Inside a gas-filled switchgear tank, one conductor joins a cable bushing to a busbar above and behind it. Origin: centre of the bushing's end face; x right, y back, z up.

- Bushing: flat end 26 mm across, facing back, with an M12 thread on the y axis.
- Busbar: its rear face is at y 180, with an 11 mm hole for an M10 bolt at x 0, z 415. The conductor lies against that face.
- Current: 630 A continuously, 20 kA for 3 s.
- An earthed sheet edge passes at x −59, between z 140 and 180. An M10 bolt and its nut stand out from it to x −50, at y 95, z 160. Near the bushing the same sheet lies in front of y −12 and below z −32. Keep 40 mm of gas to all of this, and no sharp edges near it.
- An earthed channel, its corners rounded to 6 mm, fills y −52 to −34 between z 100 and 150. Another like it, on the tank's floor, fills y 15 to 65 between z −72 and −54. Keep the same gap to both.
- Both joints must stay low in resistance for life; the tank is never opened.

One per unit, 600 a year.

Round copper rod has no edges to concentrate the field, and it bends in any plane. At 20 mm across it has 314 mm², so 630 A is 2 A/mm². A fault of 20 kA gives 64 A/mm², which warms it by about 75 K in 3 s. The earthed edge is 49 mm away and the nut on it about 43, and the slant keeps the rod about 41 mm from the upper channel.

The rod rises 70 mm, slants back by 180 over the next 260, and rises again to the busbar. Both bends have a 30 mm radius on the centre line.

Each end is pressed into a palm 39 × 8 mm. With its rounded edges that is 309 mm², so pressing moves the copper and hardly thins it. A 22 mm taper leads from round to flat. The palms are drilled 13.5 for M12 and 11 for M10, and silvered, since silver keeps the joints' resistance low.

Square edges on the lower palm would lie only 41 mm from the earthed sheet, and the brief allows no sharp ones there. So the palms' outer edges are rounded to 2 mm before silvering, which leaves 42 mm, and the tapers start from the same rounded section.

Each palm ends 16 mm past its bolt. At 18 mm the lower one would come within 38 mm of the channel on the floor, where 40 is needed; at 16 mm, with the rounded edges, it keeps 40.4 mm. Its flat still reaches 14 mm below the bolt, and the bushing's end face only 13.

The part in CadQuery (millimetres):

```python
"""Middle riser. Origin: on the lower bolt's axis, in the middle of the palm's thickness, 4 behind the bushing's end face."""

import cadquery as cq

CLEAR = {3: 3.4, 4: 4.5, 5: 5.5, 6: 6.6, 8: 9, 10: 11, 12: 13.5}
TANK_YS = (285, 777)
SIDE_RIB_ZS = (910, 1115, 1320)
BUSHING_X, BUSHING_Z, BUSHING_PITCH = 161, 700, 95
TRIO = (-BUSHING_PITCH, 0, BUSHING_PITCH)
CABLE_XS = [side * BUSHING_X + x for side in (-1, 1) for x in TRIO]
STEM_INSIDE = 55
PHASE_YS = (435, 550, 665)
ANGLE_OFFSET = 35  # the middle of a busbar lies this far in front of its phase's line
CONTACT_T = 10
BLADE_YS = [y - ANGLE_OFFSET for y in PHASE_YS]
ROD_D, ROD_BEND, PALM_W, PALM_T, PALM_END, PALM_LENGTH, PALM_TAPER = 20, 30, 39, 8, 16, 40, 22
PALM_EDGE = 2  # rounded, as earthed metal is near
BUS_Z, BUS_HOLE_XS = SIDE_RIB_ZS[1], CABLE_XS[3:5]


def bent_rod(path, last_face):
    """Copper rod with a palm at each end. The path runs from the bushing's bolt, at the origin, to the other; last_face is that bolt's axis."""
    points, heel = [cq.Vector(*p) for p in path], PALM_LENGTH - PALM_END
    ends = [
        cq.Plane(points[0], (0, 1, 0), points[1] - points[0]),
        cq.Plane(points[-1], last_face, points[-2] - points[-1]),
    ]
    necks = [end.toWorldCoords((0, 0, heel + PALM_TAPER)) for end in ends]
    line = cq.Wire.makePolygon([necks[0], *points[1:-1], necks[1]]).fillet(ROD_BEND)
    part = (
        cq.Workplane(ends[0])
        .workplane(offset=heel + PALM_TAPER)
        .circle(ROD_D / 2)
        .sweep(cq.Workplane(obj=line))
    )
    for end, bolt in zip(ends, (12, 10)):
        palm = (
            cq.Workplane(end)
            .workplane(offset=-PALM_END)
            .rect(PALM_T, PALM_W)
            .extrude(PALM_LENGTH)
            .edges(-cq.DirectionMinMaxSelector(end.zDir))  # all but those at the taper
            .fillet(PALM_EDGE)
        )
        # The taper's ends lie 0.05 inside palm and rod, so that the solids join cleanly
        flat = cq.Sketch().rect(PALM_T - 0.1, PALM_W - 0.1).vertices().fillet(PALM_EDGE)
        neck = cq.Sketch().circle(ROD_D / 2 - 0.05)
        taper = (
            cq.Workplane(end)
            .workplane(offset=heel)
            .placeSketch(flat, neck.moved(cq.Location(cq.Vector(0, 0, PALM_TAPER))))
            .loft()
        )
        hole = (
            cq.Workplane(cq.Plane(end.origin, end.zDir, end.xDir))
            .circle(CLEAR[bolt] / 2)
            .extrude(PALM_T, both=True)
        )
        part = part.union(palm).union(taper).cut(hole)
    return part


PALM_Y = TANK_YS[0] + STEM_INSIDE + PALM_T / 2


def riser_path(x, bus_x, y):
    run = y + (CONTACT_T + PALM_T) / 2 - PALM_Y
    return [(0, 0, 0), (0, 0, 70), (bus_x - x, run, 330), (bus_x - x, run, BUS_Z - BUSHING_Z)], (0, 1, 0)


result = bent_rod(*riser_path(CABLE_XS[3], BUS_HOLE_XS[0], BLADE_YS[1]))
```
